- The part spreads incoming coolant over the middle of a finned copper plate, and keeps it from skipping the fins.
- Datum: centre of the fin field. Channels run along x.
- Fins: 35 x 52 mm field, flat tips.
- It lies in a room of 46 x 65 mm, with corner radii of 9 mm on the inlet side (-x) and 11 mm on the outlet side (+x). The ceiling is 0.7 mm above the fin tips.
- Above x = 0 runs a gallery 7 mm wide and 52 mm long, with a branch to the inlet. A rubber ring round it presses the part down.
- The outlet is an 11.8 mm hole in the ceiling at (16.5, 0). Water reaches it from a moat round the fins.
- Water with 25% glycol, 1 l/min, up to 50 °C, in a copper and brass loop.
- Must not fit turned round.
- Yearly need: 1,500.

With 0.7 mm of height to share, 0.5 mm stainless 304 sheet leaves 0.2 mm of play, and the ring takes that up. It is laser-cut, then tumbled so that no burr holds it off the fins, and passivated.

The slot is 1 mm wide and 51 mm long, across the channels. At 1 l/min water goes through it at 0.33 m/s, which costs next to no pressure.

The outlet notch is 15 mm wide and starts at x = 17.5, exactly where the fins end. The channels stay covered to their ends, and about 43 mm² stays open under the outlet hole.

The outline follows the room with 0.2 mm of play all round. It keeps the two different corner radii, so the plate jams if someone tries it the wrong way round.

CAD program (CadQuery, mm):

```python
"""Jet plate."""

import cadquery as cq

FIN_L = 35
ROOM_W = 46
ROOM_L = 65
ROOM_R = (9, 11)  # at the inlet and at the outlet: the jet plate won't go in turned round
JET_T, JET_PLAY, SLOT_W, SLOT_L, OUTLET_L = 0.5, 0.2, 1, 51, 15
TIP_R = 0.5

slot = cq.Workplane("XY").slot2D(SLOT_L, SLOT_W, 90).extrude(JET_T)

outlet = (
    cq.Workplane("XY")
    .box(ROOM_W / 2, OUTLET_L, JET_T, centered=(False, True, False))
    .edges("|Z")
    .fillet(TIP_R)
    .translate((FIN_L / 2, 0, 0))
)

jet = (
    cq.Workplane("XY")
    .box(ROOM_W - 2 * JET_PLAY, ROOM_L - 2 * JET_PLAY, JET_T, centered=(True, True, False))
    .edges("|Z and <X")
    .fillet(ROOM_R[0] - JET_PLAY)
    .edges("|Z and >X")
    .fillet(ROOM_R[1] - JET_PLAY)
    .cut(slot)
    .cut(outlet)
)

result = jet
```
